Design the cover that closes the battery bay in the underside of a robotic mower, 20,000 a year. Take the bay's centre on the flat floor as datum. Blind holes for 3.9 mm tapping screws are at (±85, ±37) and (0, ±51), and a sponge ring, 158 × 90 mm outside and 148 × 80 inside, must be held at 1.35 mm. A strap carries the battery's weight; its two screw heads, at (±66, 0), hang 3.6 mm below the floor. Bumper arms slide past beyond x ±102, and nothing should hang lower than the bumper's edge, 12.5 mm below the floor. The cover meets hose water, turf and stones.

The cover has to press a soft ring evenly and still clear two screw heads. I mould it in ABS as a 3 mm plate of 182 × 114 mm, which keeps 11 mm away from the bumper arms.

Six round pads, 1.35 mm high, surround the screw holes and land on the floor. They set the gasket's squeeze, however hard the screws are driven.

Inside the ring the plate dips into a pan 3.3 mm deep. Its floor lies 4.65 mm below the mower's, so the heads have 1 mm of air. The pan is 147 × 79 mm at its mouth, just inside the gasket, and its sides lean 5° from upright, so the mould opens easily; to passing turf they remain a steep step, 2.8 mm high. With a 2.5 mm bottom it hangs 7.15 mm down, above the bumper's edge. The mould parts at the sealing face.

The part in FreeCAD (millimetres):

```python
"""Hatch, drawn in the mower's frame with z up: the brief's datum, the bay's centre on the floor, lies at (0, -71, 77)."""

import math
import FreeCAD as App
import Part
from FreeCAD import Vector

WALL = 3
THIN = 2.5
DRAFT = 1
BOSS_D = 8.4
CLEAR_D = 4.4
GASKET_GAP = 1.35
FLOOR_Z = 77
BAY_Y = -71
HATCH_SIZE, HATCH_SEAL = (182, 114), (158, 90, 5)
HATCH_SCREWS = [(-85, -108), (85, -108), (-85, -34), (85, -34), (0, -122), (0, -20)]


def slope(degrees):
    return math.tan(math.radians(degrees))


def contour(width, length, r, inset=0, z=0):
    """A rounded rectangle about the bay's centre, moved inward by inset."""
    r = r - inset
    x, y = width / 2 - inset - r, length / 2 - inset - r
    corners = [(x, y, 0), (-x, y, 90), (-x, -y, 180), (x, -y, 270)]
    arcs = [Part.makeCircle(r, Vector(cx, BAY_Y + cy, z), Vector(0, 0, 1), a, a + 90) for cx, cy, a in corners]
    edges = []
    for arc, following in zip(arcs, arcs[1:] + arcs[:1]):
        edges.append(arc)
        edges.append(Part.makeLine(arc.valueAt(arc.LastParameter), following.valueAt(following.FirstParameter)))
    return Part.Wire(edges)


def prism(outline, z0, z1, draft, inset=0):
    """An outline (width, length, radius) carried from z0 to z1; it narrows toward z1 by the draft."""
    start = contour(*outline, inset, z0)
    end = contour(*outline, inset + abs(z1 - z0) * slope(draft), z1)
    return Part.makeLoft([start, end], True, True)


def peg(d, z0, z1, draft, x, y):
    """A round of diameter d at z0, which narrows toward z1 by the draft."""
    return Part.makeCone(d / 2, d / 2 - (z1 - z0) * slope(draft), z1 - z0, Vector(x, y, z0))


HATCH_Z = FLOOR_Z - GASKET_GAP

pan = (HATCH_SEAL[0] - 2 * HATCH_SEAL[2] - 1, HATCH_SEAL[1] - 2 * HATCH_SEAL[2] - 1, 3)
hatch = prism((*HATCH_SIZE, 8), HATCH_Z, HATCH_Z - WALL, DRAFT)
hatch = hatch.fuse(prism(pan, HATCH_Z - 1, HATCH_Z - 3.3 - THIN, 5, -THIN))
hatch = hatch.cut(prism(pan, HATCH_Z + 0.1, HATCH_Z - 3.3, 5))

# pads that set the gasket's squeeze
pads = [peg(BOSS_D, HATCH_Z - 1, FLOOR_Z, DRAFT, x, y) for x, y in HATCH_SCREWS]
holes = [Part.makeCylinder(CLEAR_D / 2, FLOOR_Z + 1 - (HATCH_Z - 4), Vector(x, y, HATCH_Z - 4)) for x, y in HATCH_SCREWS]
hatch = hatch.multiFuse(pads).cut(holes)

result = hatch.removeSplitter()
Part.show(result)
```
